An engine and alternator on a common cradle hang on four rubber mounts that lean at 45 degrees, two on each side. This part carries one mount on the frame's floor channel.

- Datum: the channel's flat top, to which the part is welded.
- The mount's lower face is 44 mm along the crank by 32 mm up the slope. Its centre is 19.6 mm above the datum, and the face rises outward at 45 degrees.
- An M8 stud, 11 mm long, stands out of that face, down and outward. It takes a flange nut 17 mm across.
- The whole unit is lowered straight down onto all four parts at once.
- Load: 600 N downward at the mount, jolts included.
- 12,000 a year are needed, for outdoor use.

The difficulty is the assembly movement. The studs on the two sides lean in opposite directions, so a unit coming straight down can't enter round holes. Over the last 15.6 mm of drop, each stud moves 11 mm along its axis and 11 mm down the slope. A slot 9 mm wide that runs 16 mm up the slope from the stud's final place lets it in.

One strip of 3 mm S235, 50 mm wide, makes the rest: a flat foot for welding and a single 45 degree bend up to the mount's face. The strip is wider than the 44 mm mount and so supports its full length.

The mount's centre is 16.6 mm outward of the bend. There, 600 N gives 10 N m on 50 x 3² / 6 = 75 mm³, or 133 MPa, below the yield of 235. Laser cutting and one stroke of the brake need no special tool.

The model, in CadQuery:

```python
"""Mount bracket. A foot on the channel and a face at 45 degrees, slotted so that the mount's stud drops in.

The origin is on the crank's axis, 152 mm above the channel's top, level with the mount's middle along the crank.
x runs along the crank, y outward and z up.
"""

from math import cos, radians, sin, tan
import cadquery as cq

CHANNEL_TOP = 136
CRANK_Z = 288
CRADLE_T = 4
SADDLE_W = 50
MOUNT_AT, MOUNT_H, BRACKET_T = (150, -114), 22, 3


def polar(r, angle, about=(0, 0)):
    return about[0] + r * cos(radians(angle)), about[1] + r * sin(radians(angle))


MOUNT_PLANE = cq.Plane(origin=(0, *MOUNT_AT), xDir=(1, 0, 0), normal=(0, 1, -1))

seat = cq.Workplane(MOUNT_PLANE).workplane(offset=CRADLE_T + MOUNT_H)
y, z, foot = seat.plane.origin.y, seat.plane.origin.z, CHANNEL_TOP - CRANK_Z + BRACKET_T
knee = y - (z - foot)
outer_knee = knee + BRACKET_T * tan(radians(22.5))
tip = polar(28, 45, (y, z))

bracket = (
    cq.Workplane("YZ")
    .polyline([
        tip,
        (knee, foot),
        (knee - 22, foot),
        (knee - 22, foot - BRACKET_T),
        (outer_knee, foot - BRACKET_T),
        polar(BRACKET_T, -45, tip),
    ])
    .close()
    .extrude(SADDLE_W / 2, both=True)
)

# The bend
bracket = (
    bracket.edges("|X")
    .edges(cq.selectors.NearestToPointSelector((0, knee, foot)))
    .fillet(BRACKET_T)
)
bracket = (
    bracket.edges("|X")
    .edges(cq.selectors.NearestToPointSelector((0, outer_knee, foot - BRACKET_T)))
    .fillet(2 * BRACKET_T)
)

# The slot for the stud
stud_slot = (
    seat.workplane(offset=-1)
    .center(0, -8)
    .slot2D(16 + 9, 9, 90)
    .extrude(BRACKET_T + 2)
)

result = bracket.cut(stud_slot)
```
